- Grips a 6 mm cutter shank in a 40,000 rpm spindle, and must close to 5 mm
- ISO 15488, size ER16
- Datum: the mouth of the shaft's taper, positive into the shaft
- Shaft: 16 mm across at 0, 8° a side, narrowing to 10.5 mm at 19.6, then straight to 24
- Nut: pushes with a 30° a side seat, 13.5 mm across at −9.7 and 16.2 at −7.4; then 18.2 mm of room to −5.7
- Nut's extraction lip: from −5.7 to −4.7, on one side only, its edge 7.3 mm from the axis. It must pull the collet out of the taper, also when fully closed.
- Loads: 1 N m peak, 100 N sideways at the cutter, 40 N pull
- Coolant and fine chips
- 1,500 a year

A collet that closes 1 mm has to be springy, and it still has to run true, so I take spring steel: turned, slit, hardened to 47 HRC and ground last.

Six cuts go right across, three from each end in turn, which makes twelve slits round the bore. Each stops 3 mm short of the far end, so the piece stays whole and closes nearly parallel along its 27.5 mm. At either end only six slits are open. Closing by 1 mm takes 3.14 / 6 = 0.52 mm from each, so at 0.6 mm wide they still do not touch.

The 17 mm head has a 30 degree cone for the nut. Behind it a groove 13.8 mm across and 2.7 mm wide takes the lip, which overlaps the head by 8.5 − 7.3 = 1.2 mm, and by 0.7 mm when the collet is fully closed.

The model, in CadQuery:

```python
"""Collet. z runs from its front face at 0 into the shaft; the mouth of the shaft's taper lies at z = 10.3."""

from math import radians, tan
import cadquery as cq

SHANK_D = 6  # the collet is drawn closed on the shank; 4.4 more of nut travel close it to 5
GAUGE_D, GAUGE_Z, TAPER = 16, 10.3, 2 * tan(radians(8))
COLLET_D, COLLET_L, HEAD_L, HEAD_CONE_L, HEAD_TAPER = 17, 27.5, 4, 3.6, 2 * tan(radians(30))
COLLET_FACE_D = COLLET_D - HEAD_CONE_L * HEAD_TAPER
NECK_D, NECK_END = 13.8, 6.7
COLLET_TAIL_D = GAUGE_D - (COLLET_L - GAUGE_Z) * TAPER
COLLET_CONE_Z = NECK_END + 0.3
COLLET_CONE_D = GAUGE_D + (GAUGE_Z - COLLET_CONE_Z) * TAPER
SLIT_W, SLIT_L, FRONT_SLITS, REAR_SLITS = 0.6, 24.5, (0, 60, 120), (30, 90, 150)  # still 0.1 open on a 5 shank
NUT_D = 23


def section(*corners):
    """The half section of a round piece, from (diameter, z) corners."""
    return cq.Workplane("XZ").polyline([(d / 2, z) for d, z in corners]).close()


def land(d, start, end, front=0, back=0):
    """The corners of one diameter with its chamfers; negative chamfers open a bore."""
    first = [(d - 2 * front, start), (d, start + abs(front))] if front else [(d, start)]
    last = [(d, end - abs(back)), (d - 2 * back, end)] if back else [(d, end)]
    return first + last


collet = section(
    (SHANK_D, 0), (COLLET_FACE_D, 0), *land(COLLET_D, HEAD_CONE_L, HEAD_L),
    *land(NECK_D, HEAD_L, NECK_END), *land(COLLET_CONE_D, NECK_END, COLLET_CONE_Z),
    (COLLET_TAIL_D, COLLET_L), (SHANK_D, COLLET_L),
).revolve(360, (0, 0), (0, 1))

slit = cq.Workplane("XY").box(NUT_D, SLIT_W, SLIT_L, centered=(True, True, False))
for angle in FRONT_SLITS:
    collet = collet.cut(slit.rotate((0, 0, 0), (0, 0, 1), angle))
for angle in REAR_SLITS:
    collet = collet.cut(slit.rotate((0, 0, 0), (0, 0, 1), angle).translate((0, 0, COLLET_L - SLIT_L)))

result = collet
```
